Fills a finger-sized gap on a turning worm shaft.

- The shaft is 10 mm and runs at up to 1,200 rpm.
- Datum: the outer face of the worm bearing's inner ring, which is 13.8 mm across. The bearing sits in a carrier that ends 3 mm beyond the datum, with an 18 mm opening.
- A hand collar, 20 mm across, starts at 24 mm.
- A window in the cover, 19 mm wide, reaches from 4 to 70 mm. Near its far end a toothed belt runs over a pulley on the shaft.
- No finger may slip in beside the collar and reach the belt's nips.
- The cover's inside is 16 mm from the shaft's axis.
- It carries no load. 40 a year.

With a bare 10 mm shaft in a 19 mm window, a fingertip fits past it. A 20 mm body, as thick as the collar next to it, closes the window's width from its first edge to the collar.

The sleeve is 24 mm long, just the space between bearing and collar, so it needs no fastening. For the first 4 mm it necks down to 13 mm. That part enters the carrier's 18 mm opening and touches only the inner ring, which turns with it. The full diameter starts 1 mm clear of the carrier.

The 10.2 mm bore slides on by hand. Acetal is light, which suits a part that spins with the worm, and it won't mark the ground shaft. It is turned from bar in one holding, with 0.5 mm chamfers on the body.

The model, in build123d:

```python
"""Worm sleeve. Fills the window beside the collar, so that no finger gets in to the belt's nips.

z runs along the shaft from the middle of the worm, toward the collar; the datum, the bearing ring's outer face, lies at z = 52.
"""

from build123d import *

CARRIER_X = (-41, 55)
WORM_BEARING_X = (-29, 46)
JOURNAL_D = 10
COLLAR_X = 76
COLLAR_D = 20


def spun(profile, places=(Location(),), mode=Mode.ADD):
    """A profile of (radius, z), revolved about z at each place."""
    with BuildPart(mode=Mode.PRIVATE) as solid:
        with BuildSketch(Plane.XZ):
            Polygon(*profile, align=None)
        revolve(axis=Axis.Z)
    if places:
        with Locations(*places):
            add(solid.part, mode=mode)


def tube(outer, inner, z0, z1, edge=0):
    """The profile of a disc or ring, with its outer edges chamfered."""
    r = outer / 2
    rim = [(r - edge, z0), (r, z0 + edge), (r, z1 - edge), (r - edge, z1)] if edge else [(r, z0), (r, z1)]
    return [(inner / 2, z0), *rim, (inner / 2, z1)]


def plain(*profiles):
    """A piece that is nothing but revolved profiles."""
    with BuildPart() as piece:
        for profile in profiles:
            spun(profile)
    return piece.part


WORM_SLEEVE = [(JOURNAL_D / 2 + 0.1, WORM_BEARING_X[1] + 6), (6.5, WORM_BEARING_X[1] + 6), (6.5, CARRIER_X[1] + 1), *tube(COLLAR_D, JOURNAL_D + 0.2, CARRIER_X[1] + 1, COLLAR_X, 0.5)[1:]]

result = plain(WORM_SLEEVE)
```
